The desk's cables plug into a panel sunk in the top of a narrow metal box on a camera pedestal. The controller board should come out with it. 150 a year.

Datum: middle of the box's opening, at the panel's top face; x right, y back, z up, mm.
- Opening: 41 × 116, corner radius 4. Deck at z −91.5.
- Sockets with M16 bodies at (0, −38) and (0, −6); an 8 mm lamp at (0, 26).
- Two M4-threaded pillars, cut to suit, at (−15, −52) and (−15, 17).
- Board: 72 × 62 upright along the right wall, holes 64 × 54 apart, centred at y −16, z −52.5, its underside 8 from the wall.
- Earth stud M4 near the right wall at y −22, z −13.5.
- Keep clear a 28 cable hole in that wall at y 38.5, z −18.5.

Plugs are pushed in by hand, about 50 N.

Sockets and board should lift out together, so one sheet carries both. I laser-cut 1.5 mm 5052-H32 and fold a web down along the right wall.

The top is 40.2 × 115.2 mm, which leaves 0.4 mm round the opening, except at the web. It has 16.2 mm holes for the sockets, 8.2 mm for the lamp and 4.5 mm over the pillars, which take the plugs' push.

The web is 76 mm long and 86 mm deep. It runs from y −54 to 22, so it ends 2.5 mm before the cable hole, and its lower edge hangs 5.5 mm above the deck. Four 4.2 mm holes take clinched standoffs for the board; a 4 mm hole takes the earth stud.

Beside the bend the top is cut back 1 mm past the web's end, so the sheet doesn't tear there. The web lies flat against the box's wall, which backs it up.

The part in OpenSCAD (millimetres):

```openscad
// Socket panel.

$fn = 96;

LEG_H = 40;
LEG_Z = 125;
PLATE_T = 10;
DOLLY_PLATE_Z = LEG_Z + LEG_H;
BASE_PLATE_Z = DOLLY_PLATE_Z + PLATE_T;
DECK_Z = BASE_PLATE_Z + PLATE_T;  // everything in the foot stands on this face
SIDE_W = 45;
SIDE_L = 120;
SIDE_H = 97;
SIDE_WALL = 2;
PANEL_T = 1.5;
PANEL_RECESS = 5.5;
PANEL_WEB = [-54, 22, 86];  // web from, to and depth
PANEL_RELIEF = 1;
PANEL_TOP = DECK_Z + SIDE_H - PANEL_RECESS;
PANEL_SOCKETS = [-38, -6];
PANEL_LAMP = 26;
PANEL_SCREWS = [[-15, -52], [-15, 17]];
PANEL_EARTH = [-22, 263];
CONTROLLER_BOARD = [72, 62, 4];  // width, height and hole inset
CONTROLLER_AT = [-16, 224];  // along the panel's web, and height
CLEARANCE = 4.5;  // M4
CLINCH_HOLE = 4.2;  // M3
STUD_HOLE = 4;

SOCKET_HOLE = 16.2;
PANEL_EDGE = SIDE_W / 2 - SIDE_WALL;
LAMP_HOLE = 8.2;

t = PANEL_T;
half = SIDE_L / 2 - SIDE_WALL - 0.4;
y0 = PANEL_WEB[0];
y1 = PANEL_WEB[1];
deep = PANEL_WEB[2];
eps = 0.01;

function grid(w, h, at = [0, 0]) =
    [for (i = [-1, 1], j = [-1, 1]) [at[0] + i * w / 2, at[1] + j * h / 2]];

function board_holes(board, at = [0, 0]) =
    grid(board[0] - 2 * board[2], board[1] - 2 * board[2], at);

function arc(c, r, from, to, n = 24) =
    [for (i = [0:n]) let (a = from + (to - from) * i / n) c + r * [cos(a), sin(a)]];

module plate() {
    translate([0, 0, -t])
        linear_extrude(t)
            difference() {
                offset(r = 4)
                    square([2 * (PANEL_EDGE - 0.4 - 4), 2 * (half - 4)], center = true);
                translate([PANEL_EDGE - 2 * t, -half - eps])
                    square([2 * t, half + eps + y1 + PANEL_RELIEF]);
            }
}

// Sheet bent to an inside radius of one thickness.
module folded() {
    bend = [PANEL_EDGE - 2 * t, -2 * t];
    translate([0, y1, 0])
        rotate([90, 0, 0])
            linear_extrude(y1 - y0)
                polygon(concat(
                    [[0, -t], [0, 0]],
                    arc(bend, 2 * t, 90, 0),
                    [[PANEL_EDGE, -deep], [PANEL_EDGE - t, -deep]],
                    arc(bend, t, 0, 90)
                ));
}

module drill_plate(at, d) {
    translate([at[0], at[1], -t - eps])
        cylinder(d = d, h = t + 2 * eps);
}

// at: along the web, and height
module drill_web(at, d) {
    translate([PANEL_EDGE - t - eps, at[0], at[1] - PANEL_TOP])
        rotate([0, 90, 0])
            cylinder(d = d, h = t + 2 * eps);
}

difference() {
    union() {
        plate();
        folded();
    }
    for (y = PANEL_SOCKETS) drill_plate([0, y], SOCKET_HOLE);
    drill_plate([0, PANEL_LAMP], LAMP_HOLE);
    for (p = PANEL_SCREWS) drill_plate(p, CLEARANCE);
    for (p = board_holes(CONTROLLER_BOARD, CONTROLLER_AT)) drill_web(p, CLINCH_HOLE);
    drill_web(PANEL_EARTH, STUD_HOLE);
}
```
